- An ocean float's hull hangs in a plastic clamp when it is lifted by rope. Something on the hull must carry its weight there and stop it from turning.
- The hull is a painted aluminium pressure tube, 140 mm across. It may not be drilled, welded or grooved.
- Datum: hull axis; X runs toward the modules on either side.
- The clamp has two halves, with flat faces at Y = ±24 mm. Its seat is 73 mm in radius, with a rebate 76 mm in radius and 5 mm high at each edge.
- The modules' rings come to within 100 mm of the axis in X.
- The ends of the hull are open during assembly.
- Load: 21 kg, about 206 N.
- Sea water, 5 to 30 °C, and hot decks.
- Two per float, 48 a year.

With no holes or welds allowed, the support has to be bonded on. The load permits it: 206 N over a bond of π × 140 × 5 = 2,200 mm² is 0.09 MPa, even if one ring carries everything.

A flat ring is enough, cut by water jet from 5 mm ABS sheet to fill the rebate's height. A laser would melt the bore's edge and give off hydrogen cyanide. ABS glues well and doesn't set up corrosion with aluminium. The ring is closed and slides on over the hull's end; its 140.2 mm bore leaves 0.1 mm for glue.

At 75.5 mm radius it overlaps the clamp's seat by 2.5 mm and clears the rebate by 0.5 mm. The weight then presses the plastic with about 0.2 MPa.

Two lugs reach out to X = ±84 mm between the clamp's halves. They are 47.4 mm wide in the 48 mm gap, so the hull can turn only by that play. They end 16 mm short of the modules' rings.

The model, in OpenSCAD:

```openscad
// Hull collar.

$fn = 360;

HULL_D = 140;
LEDGE_W = 5.5;
LEDGE_H = 5;
// the hull's ledges are bonded collars, whose lugs lie between the saddles and keep it from turning
LUG_X = 84;
LUG_PLAY = 0.3;
GLUE_GAP = 0.1;
SADDLE_GAP = 24;


module rounded_rectangle(size, r) {
    offset(r = r)
        square([size[0] - 2 * r, size[1] - 2 * r], center = true);
}


module hull_collar() {
    linear_extrude(height = LEDGE_H)
        difference() {
            union() {
                circle(r = HULL_D / 2 + LEDGE_W);
                rounded_rectangle([2 * LUG_X, 2 * (SADDLE_GAP - LUG_PLAY)], 2);
            }
            circle(r = HULL_D / 2 + GLUE_GAP);
        }
}


hull_collar();
```
